A peel box pulls the cover film off a 12 mm component tape. This is its open housing; a flat 2 mm lid closes it.

Coordinates: x toward the machine, y up from the carrying bar's middle, z across the lane from the closed side.
- Lane pitch 18, with 0.2 left between boxes.
- The bar is 12 high. Its end face is at x = 17.5, with an M3 thread at y = 0, z = 8.9.
- Solenoid 30 x 20 x 9, centred at (-14, 24), against the lid; 5 N, stroke 3.5. Its leads leave downward at x = -15.
- Its round plunger carries a pawl 7 wide, between x = 4.5 and 16, up to y = 33. The pawl must not twist by more than about 8°.
- Toothed wheel at (15, 42), radius 9.5, bore 4.2 tapering by 0.5°, its web's face at z = 2.9. It must be open toward +x and upward. A roller presses on it with 7.4 N.
- Reels pass the lower rear corner: keep out of the triangle (-38, 6), (-38, 13), (-29, 6).
- 1,600 a year.

Everything goes in from the lid's side, so the body can be one moulding with all walls drawn the same way. Acetal needs no grease at the wheel's slow steps.

Floor and main walls are 1.6 mm with 0.5° draft and 0.8 mm fillets inside. The body is 15.8 mm deep, which with the lid and the gap fills the 18 mm pitch. Three tapered posts take the lid's screws. The one at (15, 42) is also the wheel's axle, and the lid's screw steadies its free end.

Four corner ribs locate the solenoid, and two ribs 5.2 mm high lift it to the lid. A third rib of that height runs beside the pawl. It leaves 1 mm there, as the lid does on the other side, which holds the twist to about 8°.

A 3.5 mm lug hangs over the bar's end face. Its screw slot is open toward the lid, so the mould needs no slide.

The part in build123d (millimetres):

```python
"""Wide peel body."""

import math
from build123d import *

UP = (0, 0, 1)
SIDES = (-1, 1)


def tan(degrees):
    return math.tan(math.radians(degrees))


def spot(point, way=UP, x=None):
    """A place whose z points along way."""
    return Plane(origin=point, z_dir=way, x_dir=x).location


def grid(dx, dy, x=0, y=0):
    """The four corners of a hole pattern about (x, y)."""
    return [(x + i * dx / 2, y + j * dy / 2) for i in SIDES for j in SIDES]


WIDE = 18
PEEL_BAR_X = (-12.5, 17.5)
PEEL_BAR_T = 12
BOX_X, BOX_TOP, BOX_WALL, LID_T, BOX_GAP = (-38, 21), 53, 1.6, 2, 0.2
BOX_HEEL = (-28, 14)  # this corner is cut off to let a reel by
BOX_FILLET = BOX_WALL / 2  # between its walls, and at their feet
DRAFT = 0.5
WHEEL_AT = (15, 42)
WHEEL_AXLE = 4
WHEEL_HUB, WHEEL_Z = 7.4, 2.9
LID_SCREWS = [WHEEL_AT, (-8.5, 47), (-32.5, 47.5)]
COIL_AT = (-14, 24)
COIL = (30, 20, 9)
PAWL_RIB_AT, PAWL_RIB = (10, 30.5), (10, 1.2)  # beside the pawl, along its whole stroke
LEAD_X = -15  # where the coil's leads leave


def box_depth(pitch):
    return pitch - BOX_GAP - LID_T


BOX_OUTLINE = [(BOX_X[0], BOX_HEEL[1], 0), (BOX_HEEL[0], PEEL_BAR_T / 2, 0), (PEEL_BAR_X[1], PEEL_BAR_T / 2, 0), (PEEL_BAR_X[1], -5), (BOX_X[1], -5), (BOX_X[1], 46),
               (13, BOX_TOP), (BOX_X[0], BOX_TOP)]


def boss(points, way, d, length):
    with Locations(*[spot(p, way) for p in points]):
        Cylinder(d / 2, length, align=(Align.CENTER, Align.CENTER, Align.MIN))


def drill(points, way, d, depth, lead=0):
    """Holes from a face that looks along way, with a chamfer of lead at the mouth."""
    with Locations(*[spot(p, way) for p in points]):
        Cylinder(d / 2, depth, align=(Align.CENTER, Align.CENTER, Align.MAX), mode=Mode.SUBTRACT)
        if lead:
            Cone(d / 2, d / 2 + lead, lead, align=(Align.CENTER, Align.CENTER, Align.MAX), mode=Mode.SUBTRACT)


def at_z(points, z):
    return [(x, y, z) for x, y in points]


def outline(points, plane=Plane.XY, radius=0):
    """A polygon; radius rounds all corners, or a third number rounds that one."""
    corners = [(*p, radius)[:3] for p in points]
    if sum(a[0] * b[1] - b[0] * a[1] for a, b in zip(corners, corners[1:] + corners[:1])) < 0:
        corners.reverse()
    with BuildSketch(plane) as sketch:
        Polygon(*[c[:2] for c in corners], align=None)
        for x, y, r in corners:
            if r:
                fillet(sketch.vertices().sort_by_distance((x, y, 0))[0], r)
    return sketch.sketch


def drafted(points, plane, height):
    """A polygon that stands on plane, with a mould's draft on every flank."""
    with BuildPart() as prism:
        extrude(outline(points, plane), height)
        draft(prism.faces().filter_by(plane, reverse=True), plane, DRAFT)
    return prism.part


def panes(points, w, h, r, plane=Plane.XY):
    with BuildSketch(plane) as sketch:
        with Locations(*points):
            RectangleRounded(w, h, r)
    return sketch.sketch


pitch = WIDE

with BuildPart() as body:
    (x0, x1), y0, w, r = BOX_X, PEEL_BAR_T / 2, BOX_WALL, BOX_FILLET
    lug, depth, heel = PEEL_BAR_X[1], box_depth(pitch), BOX_HEEL
    extrude(outline(BOX_OUTLINE, radius=0.8), w)
    floor, rim = Plane.XY.offset(w), body.faces().sort_by(Axis.Z)[-1].outer_wire()
    walls = [
        [(LEAD_X + 2, y0), (lug, y0), (lug, -5), (x1, -5), (x1, 28), (x1 - w, 28), (x1 - w, y0 + w, r), (LEAD_X + 2, y0 + w)],
        [(LEAD_X - 2, y0), (LEAD_X - 2, y0 + w), (heel[0] + w / 3, y0 + w, r), (x0 + w, heel[1] + w / 2, r), (x0 + w, BOX_TOP - w, r), (6, BOX_TOP - w), (6, BOX_TOP),
         (x0, BOX_TOP), (x0, heel[1]), (heel[0], y0)]]
    for wall in walls:
        add(drafted(wall, floor, depth - w))
    inside = max(body.faces().filter_by(Plane.XY).filter_by_position(Axis.Z, w, w), key=lambda face: face.area)
    feet = inside.edges().filter_by(lambda edge: edge.length > 2 * w and Vertex(edge @ 0.5).distance_to(rim) > w / 2)
    fillet(feet, r)
    for sx, sy in grid(2, 2):  # four corners hold the coil
        cx, cy = COIL_AT[0] + sx * COIL[0] / 2, COIL_AT[1] + sy * COIL[1] / 2
        add(drafted([(cx + sx * a, cy + sy * b) for a, b in ((0, 0), (0, -2), (1.2, -2), (1.2, 1.2), (-3, 1.2), (-3, 0))], floor, depth - w))
    for x in (COIL_AT[0] - 4, COIL_AT[0] + 4):  # and two ribs lift it to the lid
        extrude(panes([(x, COIL_AT[1])], 1.2, COIL[1] - 3, 0.4, floor), depth - w - COIL[2], taper=DRAFT)
    if pitch == WIDE:  # this rib and the lid keep the pawl from turning with its round plunger
        extrude(panes([PAWL_RIB_AT], *PAWL_RIB, 0.4, floor), depth - w - COIL[2], taper=DRAFT)
    with Locations(*at_z(LID_SCREWS, (depth + w) / 2)):
        Cone(WHEEL_AXLE / 2, WHEEL_AXLE / 2 - (depth - w) * tan(DRAFT), depth - w)
    boss([(*WHEEL_AT, w)], UP, WHEEL_HUB - 1, WHEEL_Z - 0.2 - w)
    drill(at_z(LID_SCREWS, depth), UP, 1.6, 6)
    middle = (pitch - BOX_GAP) / 2
    extrude(outline([(-1.7, middle - 1.7, 1.6), (1.7, middle - 1.7, 1.6), (1.8, depth), (-1.8, depth)], Plane.YZ.offset(lug - 1)), 6, mode=Mode.SUBTRACT)

result = body.part
```
